A 5 kg sampler with a 1 kg tray stands on a cabinet. This part lies between the sampler's steel chassis and the cabinet's top, and reaches out past the sampler's cover so that its end can be held down. Datum: the tower's axis; (x, y) in mm.

- To the chassis: M4 at (−55, 8), (10, 42), (190, 22), entered from below. Nothing may stand proud underneath.
- To the cabinet: M4 at (233, 0) and (233, 46), entered from above; the cover ends at x 228.
- Passing through: M4 screws at (−88, 12.6) and (93.3, −11.5), 4 mm dowels at (−5, 36) and (170, 36).
- Firm support below: y −22 to 60, from x −99.
- A 5 mm cable leaves the axis at −28° and hangs 0.7 mm below the chassis for about 45 mm.
- A 5 mm motor shaft at (74.7, 20) ends 1.5 mm above the cabinet.
- Reachable from below: motor screws at (48.7, 13), (105, 11.6), (96.7, 42.5), which slide ±1.8 mm; board screws at x 119 and 199, y 2 and 42.
- Standing out below the chassis: the motor screws' heads, 5.6 mm wide, by 2.4 mm; the tower's stop, a 5 mm pin at (−26.3, 6.1), by 0.5 mm; the tip of an M4 screw at (−72, 27.4), by 0.4 mm. The tips of two M3 screws at (−20.4, 35.1) and (−25.5, 41.3) end level with its underside.
- Yearly need: 600.

Everything here is a hole or an edge in one plane, so a flat plate suits it: 3 mm aluminium 5052-H32, laser cut, with the countersinks made in a jig afterwards.

The screw heads set the thickness. An M4 head sinks 2.3 mm, so 2 mm plate would be cut right through, and the motor screws' heads, 2.4 mm high, would stand on the cabinet. The three chassis screws are sunk from below and the two end screws from above.

The outline runs from x = −95 to 239 and stays within y −22 to 52, over the support. Between x = −15 and 50 its edge steps back to y = 0, which leaves the hanging cable free. At the other end it stands 11 mm out of the cover, enough for the two screws.

A 12 mm hole clears the motor shaft. Slots of 12 × 8 mm let a driver follow the motor screws as they slide, and 7.5 mm holes reach the board's screws.

The part in build123d (millimetres):

```python
"""Mounting plate."""

import math
from build123d import *

UP, DOWN = (0, 0, 1), (0, 0, -1)
PLUS_X = (1, 0, 0)
PLUS_Y = (0, 1, 0)
CLEAR = {2: 2.4, 3: 3.4, 4: 4.5, 5: 5.5}
SINK = {3: 6.8, 4: 9.1}  # countersinks for ISO 10642
CLIP_REACH = 10.5
PLATE = 3
CHASSIS_TOP = 2 * PLATE
BOWL = (-123, -56)
MOUNT_BOSS = (77, 63)
DECK_PIN = (94, -7)
TAB_END, TAB_SCREWS = 239, [(233, 0), (233, 46)]
PLATE_SCREWS = [(-55, 8), (10, 42), (190, 22)]
MOUNT_DOWELS = [(-5, 36), (170, 36)]
SHELF_T = 2
SHELF_PILLAR = 22
SHELF_CLIP_X = (22, -10)
SHELF_CLIP_Y = 44.5
SHELF_Z = CHASSIS_TOP + SHELF_PILLAR
HUB_LEAD_CLIPS, HUB_LEAD_ANGLE = [(-78, 36), (-124, 2)], 215
BOARD_HOLES = (80, 40)
BASE_BOARD = (159, 22)
BELT_PITCH = 2
WHEEL_TEETH = 100
CAROUSEL_PINION, CAROUSEL_BELT, CAROUSEL_MOTOR_ANGLE = 20, 200, 0
TOWER_PINION, TOWER_BELT, TOWER_MOTOR_ANGLE = 16, 140, 15
MOTOR_LEGS = [(-27, 0), (27, -16), (27, 16)]
FLAG_R = 26
HUB_SWITCH_ANGLE = 120
TOWER_SWITCH_ANGLE = 130
TOWER_STOP_ANGLE = 167
STOP_D = 5
SWITCH_MOUTH_R, SWITCH_FOOT_HOLES = 35, [(5, -7), (13, -7)]


def polar(r, angle, about=(0, 0)):
    return about[0] + r * math.cos(math.radians(angle)), about[1] + r * math.sin(math.radians(angle))


def facing(at, way, x=None):
    """A place whose z points along way."""
    return Plane(at, z_dir=way, x_dir=x).location


def point(frame, *at):
    return [round(v, 3) for v in (frame * Location(at)).position]


def on(spots, z):
    return [(x, y, z) for x, y in spots]


def grid(length, width, about=(0, 0)):
    return [(about[0] + i * length / 2, about[1] + j * width / 2) for i in (-1, 1) for j in (-1, 1)]


def pegs(spots, way, d, length, taper=0.0, mode=Mode.ADD):
    """Round bosses or holes from the spots along way; taper narrows them on the way."""
    with Locations(*[facing(spot, way) for spot in spots]):
        if taper:
            Cone(d / 2, d / 2 - length * math.tan(math.radians(taper)), length, align=(Align.CENTER, Align.CENTER, Align.MIN), mode=mode)
        else:
            Cylinder(d / 2, length, align=(Align.CENTER, Align.CENTER, Align.MIN), mode=mode)


def holes(spots, way, d, depth, taper=0.0):
    pegs(spots, way, d, depth, taper, Mode.SUBTRACT)


def countersunk(spots, way, size, depth):
    holes(spots, way, CLEAR[size], depth)
    holes(spots, way, SINK[size], (SINK[size] - CLEAR[size]) / 2, 45)


def outline(corners, plane=Plane.XY):
    """A face through corners (x, y) or (x, y, radius)."""
    with BuildSketch() as face:
        with BuildLine():
            Polyline(*[c[:2] for c in corners], close=True)
        make_face()
        for x, y, *radius in corners:
            if radius:
                fillet(face.vertices().sort_by_distance((x, y, 0))[0], radius[0])
    flat = face.sketch.face()
    return plane.location * (flat if flat.normal_at().Z > 0 else -flat)


def prism(corners, axis, span, mode=Mode.ADD):
    """Extrudes corners along "x" (they are y, z), "y" (x, z) or "z" (x, y) over span."""
    plane, way = {"x": (Plane.YZ.offset(span[0]), PLUS_X), "y": (Plane.XZ.offset(-span[0]), PLUS_Y), "z": (Plane.XY.offset(span[0]), UP)}[axis]
    extrude(outline(corners, plane), span[1] - span[0], dir=way, mode=mode)


def pitch_radius(teeth):
    return teeth * BELT_PITCH / (2 * math.pi)


def belt_centres(pinion, wheel, belt):
    """Distance between two pulleys on a belt of so many teeth."""
    rest = (belt - (pinion + wheel) / 2) * BELT_PITCH
    return (rest + math.sqrt(rest**2 - 8 * (pitch_radius(wheel) - pitch_radius(pinion)) ** 2)) / 4


CAROUSEL_DRIVE = Location(polar(belt_centres(CAROUSEL_PINION, WHEEL_TEETH, CAROUSEL_BELT), CAROUSEL_MOTOR_ANGLE, BOWL), CAROUSEL_MOTOR_ANGLE)
TOWER_DRIVE = Location(polar(belt_centres(TOWER_PINION, WHEEL_TEETH, TOWER_BELT), TOWER_MOTOR_ANGLE), TOWER_MOTOR_ANGLE)
DRIVES = (CAROUSEL_DRIVE, TOWER_DRIVE)
BASE_SWITCHES = (Location(polar(SWITCH_MOUTH_R, HUB_SWITCH_ANGLE, BOWL), HUB_SWITCH_ANGLE), Location(polar(SWITCH_MOUTH_R, TOWER_SWITCH_ANGLE), TOWER_SWITCH_ANGLE))
MOUNTS = [polar(*MOUNT_BOSS, BOWL), polar(*DECK_PIN)]  # the M4 screws that pass through to the cabinet
MOTOR_SLOTS = [drive * Pos(x, y) for drive in DRIVES for x, y in MOTOR_LEGS]
SWITCH_SCREW_SPOTS = [point(switch, x, y, 0)[:2] for switch in BASE_SWITCHES for x, y in SWITCH_FOOT_HOLES]
TOWER_STOP = polar(FLAG_R + 1, TOWER_STOP_ANGLE)
SHELF_CLIPS = [Location((x, SHELF_CLIP_Y, SHELF_Z + SHELF_T), -90) for x in SHELF_CLIP_X]
CHASSIS_CLIPS = [Location((*spot, CHASSIS_TOP), HUB_LEAD_ANGLE + turn) for spot, turn in zip(HUB_LEAD_CLIPS, (90, -90))]
SHELF_CLIP_SCREWS, CHASSIS_CLIP_SCREWS = ([point(clip, CLIP_REACH, 0, 0)[:2] for clip in clips] for clips in (SHELF_CLIPS, CHASSIS_CLIPS))

with BuildPart() as plate:
    prism([(-95, -22, 4), (-30, -22, 4), (-15, 0, 4), (50, 0, 4), (70, -22, 4), (110, -22, 4), (118, -5, 4), (161, -5), (161, -8, 1), (TAB_END, -8, 4), (TAB_END, 52, 4), (-95, 52, 4)], "z", (0, PLATE))
    holes(on(MOUNTS + MOUNT_DOWELS, 0), UP, CLEAR[4] + 0.5, PLATE)
    countersunk(on(TAB_SCREWS, PLATE), DOWN, 4, PLATE)
    countersunk(on(PLATE_SCREWS, 0), UP, 4, PLATE)
    with BuildSketch():  # a driver reaches the screws of the tower's motor and of the board
        with Locations(*MOTOR_SLOTS[len(MOTOR_LEGS):]):
            SlotOverall(12, 8)
        with Locations(*grid(*BOARD_HOLES, BASE_BOARD)):
            Circle(3.75)
    extrude(amount=PLATE, mode=Mode.SUBTRACT)
    holes(on([point(TOWER_DRIVE, 0, 0, 0)[:2]], 0), UP, 12, PLATE)
    holes(on(SWITCH_SCREW_SPOTS[2:], 0), UP, CLEAR[4], PLATE)  # room for the tips of three screws and of the stop
    holes(on([TOWER_STOP, CHASSIS_CLIP_SCREWS[0]], 0), UP, STOP_D + 1, PLATE)

result = plate.part
```
